One folding arm of a radiotherapy gantry carries an X-ray detector. We need the piece that holds its shoulder actuator in front of a steel wall inside the gantry.

Take the shoulder axis as datum; it runs across the machine. The wall's front face is 140 mm behind it and parallel to it. The wall is 20 mm thick steel and reaches from 540 below the axis to 180 above. Welding to it is fine.

The actuator has a flange 190 across with six M8 on a 169 circle, and a 148 mm body that passes through behind the flange. The arm folds on the flange side, so that side must stay clear.

The actuator gives 1,950 N m at peak. The arm weighs about 100 kg, with its centre up to 650 mm in front of the axis. As the gantry turns, this weight also acts along the shoulder axis. We build 400 a year.

The hard load is the arm's weight acting along the shoulder axis, because it bends a flat plate the weak way. I use one 20 mm plate of S355, laser-cut, drilled and tapped, and weld its rear edge to the wall.

Round the actuator the plate is a disc of 100 mm radius, 5 mm beyond the flange. From there it widens to a foot 340 mm high, from 170 below the axis to 170 above, which still lies on the wall. The weakest section runs through the middle of the bore, where only 52 mm of the height is left. Even without help from the bolted flange, 1 kN at 0.65 m bends it there with about 190 MPa, against a yield of 345 at this thickness. The motor's peak torque acts in the plane of the plate and gives only 5 MPa at the foot.

The bore is 148.3 mm, so the body passes with little play, and the six M8 threads are cut straight into the plate.

The part in CadQuery (millimetres):

```python
"""Imager bracket, seen from the side: X leads back to the wall, Y up. The shoulder axis runs along Z through (1150, 780); the actuator's flange lies on Z = 0."""

import cadquery as cq

RECESS_Y = 1290
MV_SHOULDER = (-10, 1150, 780)
BIG_DRIVE = (190, 148, 120, 130, 36, 169, 8, 100, 10)
SHELF_T = 20

_, y, z = MV_SHOULDER

result = (
    cq.Workplane("XY")
    .moveTo(y, z - 100)
    .lineTo(RECESS_Y, z - 170)
    .lineTo(RECESS_Y, z + 170)
    .lineTo(y, z + 100)
    .threePointArc((y - 100, z), (y, z - 100))
    .close()
    .moveTo(y, z)
    .circle((BIG_DRIVE[1] + 0.3) / 2)
    .center(y, z)
    .polarArray(BIG_DRIVE[5] / 2, 0, 360, 6)
    .circle(BIG_DRIVE[6] / 2)
    .extrude(SHELF_T)
)
```
